Sixty thousand of these a year carry a servo motor's rotor, drive the load and turn the encoder. Measured rearward from the mounting face: the output end is 19 h6 from -40 to 0, with a 6 x 6 x 22 mm key in a 3.5 mm deep keyway open at the tip, and an M6 thread 10 mm deep; the bearings are 20 x 14 mm from 1 mm and 15 x 11 mm from 80 mm, the latter backed by a 15 x 1 mm circlip; the rotor's cores and end rings, about 24 mm in bore, fill 18 to 68 mm; an encoder hub of 8 mm bore stops on a 14 mm shim at 94.5 mm, its M3 set screw at 99.5 mm in line with the key, and a board at 106.4 mm ends the room. A belt pulls with 392 N at -35 mm, thrust is 147 N either way, and peak torque 8.36 N m.

The belt bends the shaft most at the front bearing's middle, 43 mm from the pull: 16.9 N m on 20 mm gives 21 MPa. Plain C45 is ample, turned from both ends and ground on its seats.

A 27 mm collar from 15 to 18 mm is the only high point. The front bearing comes against it from one side and the rotor from the other, and every seat steps down from there, so each part slides freely until it reaches its own. The cores' seat is 24.03 mm js6, for a press fit that carries the torque. The rear bearing stops at the step from 20 to 15 mm.

The keyway is 26 mm long, so that the square-ended key clears its round end. The tail is 7.98 mm, with a 0.6 mm deep flat for the set screw. A relief of 7.6 mm diameter at its foot takes the grinding wheel's corner and lets the shim lie flat.

The model, in CadQuery:

```python
"""Shaft."""

import math
import cadquery as cq

LEAD_IN = 0.4
FRONT_BEARING = (20, 47, 14, 28.6)
REAR_BEARING = (15, 35, 11, 21.4)  # 6202
FRONT_BEARING_AT = 1
REAR_BEARING_AT = 80
CLIP_GROOVE = 14.3
CLIP_SLOT = 1.1
STACK_AT = 21
STACK = 44
STACK_END = STACK_AT + STACK
SHAFT_D, SHAFT_OUT = 19, 40
KEY_W = 6
KEYWAY_DEEP = 3.5
KEYWAY_LENGTH = 26
KEY_FIT = 0.02
END_THREAD, END_THREAD_DEEP = 6, 10
COLLAR_D, CORE_SEAT_D, REAR_COLLAR_D, TAIL_D = 27, 24, 20, 8
BEARING_FIT, CORE_FIT, SLIP_FIT = 0.01, 0.03, 0.02
TAIL_AT, SHAFT_END, CENTRE_DEEP = 94.5, 104, 2.2
TAIL_RELIEF_D = 7.6  # takes the grinding wheel's corner, so that the hub's shim lies flat on its shoulder; as wide as the circlip's groove
FLAT_DEEP, FLAT_W = 0.6, 5  # for the hub's set screw
BALANCE_T = 3
CLIP_AT = REAR_BEARING_AT + REAR_BEARING[2]
SHAFT_STEPS = [
    (SHAFT_D, -SHAFT_OUT, 0),
    (FRONT_BEARING[0] + BEARING_FIT, 0, FRONT_BEARING_AT + FRONT_BEARING[2]),
    (COLLAR_D, FRONT_BEARING_AT + FRONT_BEARING[2], STACK_AT - BALANCE_T),
    (CORE_SEAT_D + CORE_FIT, STACK_AT - BALANCE_T, STACK_END + BALANCE_T + 1),
    (REAR_COLLAR_D, STACK_END + BALANCE_T + 1, REAR_BEARING_AT),
    (REAR_BEARING[0] + BEARING_FIT, REAR_BEARING_AT, TAIL_AT),
    (TAIL_D - SLIP_FIT, TAIL_AT, SHAFT_END),
]
SET_SCREW_AT = 99.5


def half_section(*points):
    """A sketch of (radius, z) points, to revolve about z."""
    return cq.Workplane("XZ").polyline(points).close()


def ring(outside, bore, start, end):
    section = half_section((bore / 2, start), (outside / 2, start), (outside / 2, end), (bore / 2, end))
    return section.revolve(360, (0, 0, 0), (0, 1, 0))


def shaft_profile():
    """(radius, z) from tip to tail; each step has a lead-in on the side that its part comes from."""
    points, collar = [], SHAFT_STEPS.index(max(SHAFT_STEPS))
    for k, (d, start, end) in enumerate(SHAFT_STEPS):
        points += [(d / 2 - LEAD_IN, start), (d / 2, start + LEAD_IN)] if k < collar else [(d / 2, start)]
        points += [(d / 2, end - LEAD_IN), (d / 2 - LEAD_IN, end)] if k > collar else [(d / 2, end)]
    return points


centre_hole = (CENTRE_DEEP * math.tan(math.radians(30)), SHAFT_END), (0, SHAFT_END - CENTRE_DEEP)
keyway = (
    cq.Workplane("YZ", origin=(SHAFT_D / 2 - KEYWAY_DEEP, 0, -SHAFT_OUT))
    .slot2D(2 * KEYWAY_LENGTH, KEY_W - KEY_FIT, 90)
    .extrude(KEYWAY_DEEP)
)
flat = cq.Workplane("XY", origin=(TAIL_D / 2 - FLAT_DEEP, 0, SET_SCREW_AT)).box(
    2, TAIL_D, FLAT_W, centered=(False, True, True)
)
end_thread = cq.Workplane("XY", origin=(0, 0, -SHAFT_OUT)).circle(END_THREAD / 2).extrude(END_THREAD_DEEP)

shaft = (
    half_section((0, -SHAFT_OUT), *shaft_profile(), *centre_hole)
    .revolve(360, (0, 0, 0), (0, 1, 0))
    .cut(ring(REAR_COLLAR_D, CLIP_GROOVE, CLIP_AT, CLIP_AT + CLIP_SLOT))
    .cut(ring(TAIL_D, TAIL_RELIEF_D, TAIL_AT, TAIL_AT + CLIP_SLOT))
    .cut(keyway)
    .cut(flat)
    .cut(end_thread)
)

result = shaft
```
